- Purpose: keep two metal clamps off the thigh of someone who wears a walking exoskeleton.
- It lies inside a padded strap 61 mm wide. The strap runs straight, then through a quarter turn of 73 mm inner radius, then straight again for 26 mm.
- Datum: the two ends of the quarter turn. One clamp is centred 21 mm before it, the other 13 mm after it.
- Each clamp is a plate 20 mm along the strap and 55 across. It stands 1.5 mm above the strap's inner face, with flush screw heads.
- The thigh may press on the strap with 680 N in all, straight back. The strap's 26 mm straight lies square to that, from the middle of the back of the thigh on; past it the strap goes on round the thigh.
- Worn over clothes; it must come off for cleaning.
- Quantity: 200 a year.

The clamps stand only 1.5 mm proud, so 5 mm of foam can take them in and still leave 3.5 mm over the metal before the thigh presses.

One piece covers both clamps and the curve between them, so no edge lies between them. Only the end past the second clamp lies on the back of the thigh, 26 mm past its middle, and that edge is foam. It starts 32.5 mm before the turn, 1.5 past the first clamp, and ends 26 mm after it, 3 past the second. It is as wide as the strap, 61 mm, which leaves 3 mm beyond each end of the clamps. The inner radius is 73 - 5 = 68 mm.

Flat, it is a strip about 169 mm long with 5 mm corners. The thigh presses straight back, so only the quarter turn and the last straight bear the load: seen from the front, 68 + 26 = 94 mm by 61. There 680 N is 0.12 MPa, which would press a soft foam flat. The sheet must be a firm closed-cell EVA foam that gives by no more than a third at that pressure; then at least 3.5 - 5/3 = 1.8 mm stays over the metal.

The strip is cut by laser from sheet and shaped over a form, so it lies in the curve without a fold. Hook-and-loop holds it to the strap, and it peels off for cleaning.

The part in CadQuery (millimetres):

```python
"""Thigh liner. Origin: the middle of its end by the first clamp, on the face toward the strap. The quarter turn begins at X = 32.5; Z points to the thigh there."""

import cadquery as cq

STRAP_CLAMP = (20, 55, 3)
THIGH_CUFF_R = 78
THIGH_CUFF_W = 55
CUFF_FLAT = 21
THIGH_STRAP_T = 5
TIP_CLAMP = 13
THIGH_LINER_T = 5


def blank_thigh_liner():
    """Keeps the strap's two clamps off the thigh."""
    t, width, corner = THIGH_LINER_T, THIGH_CUFF_W + 6, 5
    flat = CUFF_FLAT + STRAP_CLAMP[0] / 2 + 1.5
    radius = THIGH_CUFF_R - THIGH_STRAP_T - THIGH_LINER_T
    tip = 2 * TIP_CLAMP
    return (
        cq.Workplane("XZ")
        .hLine(flat)
        .tangentArcPoint((radius + t, radius + t))
        .vLine(tip)
        .hLine(-t)
        .vLine(-tip)
        .tangentArcPoint((-radius, -radius))
        .hLine(-flat)
        .close()
        .extrude(width / 2, both=True)
        .edges("(|Z and <X) or (|X and >Z)")
        .fillet(corner)
    )


result = blank_thigh_liner()
```
